Electrical terminals on a spinning polyester moulding are M5 bolts, head down. Each needs a threaded metal seat, moulded in, that takes the clamping force in place of resin. The datum is the seat's top face.

- The M5 × 0.8 bolt is screwed up from below until its 10 mm washer seats. Its thread runs out just under the head.
- On top sits an 11.8 mm nut flange or an aluminium plate.
- 5 N m of torque, about 5,000 N of clamping.
- Spin pulls 200 N sideways on the bolt, 5 mm above the top face.
- At the lowest terminal the top face is 26 mm above the earthed rotor. Washer and head take 4.5 mm below the seat and must stay 5.5 mm clear of the rotor.
- The slimmest boss is 18 mm in diameter.
- 16,000 a year; one size for all terminals.

Length is bounded by the lowest terminal: 26 − 4.5 − 5.5 allows 16 mm. I take 14 mm, which keeps the bolt head 7.5 mm from the rotor.

The lower 4 mm is opened to 5.5 mm diameter so that the bolt's thread run-out does not bind before the washer seats. The 10 mm of M5 thread above it is twice the bolt's diameter.

C360 brass, turned from bar, is strong enough at 11 mm diameter. The washer bears on 49 mm² outside the chamfered mouth, so 5,000 N gives 101 MPa. At the neck, 9 mm outside and 5 mm inside, it is 114 MPa. The brass yields at about 310 MPa.

That neck, 2 mm wide and 1 mm deep at mid-height, keys the sleeve against pulling out, and a knurl keeps it from turning at 5 N m. The sleeve is tinned because it may clamp against aluminium.

The part in OpenSCAD (millimetres):

```openscad
// Stud sleeve. A terminal's bolt is screwed up through it until its washer seats, so that no resin is clamped.
// z = 0 is the lower end, where the washer seats; the datum, the top face, is at z = SLEEVE_H.

$fn = 96;

INSERT_D = 11;
NECK_DEPTH = 1;
NECK_W = 2;
BRASS_CHAMFER = 0.3;
SLEEVE_H = 14;
RELIEF_D = 5.5;
RELIEF_DEPTH = 4;  // the relief clears the thread's run-out under a bolt's head
M5 = 5;
eps = 0.01;

// The outside of a brass part: knurled against turning and necked against pulling out.
module anchor(d, height) {
    difference() {
        cylinder(d = d, h = height);  // the knurl is drawn plain
        translate([0, 0, (height - NECK_W) / 2])
            linear_extrude(NECK_W)
                difference() {
                    circle(d = d + 2 * eps);
                    circle(r = d / 2 - NECK_DEPTH);
                }
    }
}

bored = true;

module sleeve() {
    difference() {
        anchor(INSERT_D, SLEEVE_H);
        if (bored) {
            translate([0, 0, -eps])
                cylinder(d = M5, h = SLEEVE_H + 2 * eps);
            translate([0, 0, -eps])
                cylinder(d = RELIEF_D, h = RELIEF_DEPTH + eps);
            translate([0, 0, -eps])
                cylinder(r1 = RELIEF_D / 2 + BRASS_CHAMFER + eps,
                         r2 = RELIEF_D / 2 - eps,
                         h = BRASS_CHAMFER + 2 * eps);
        }
    }
}

sleeve();
```
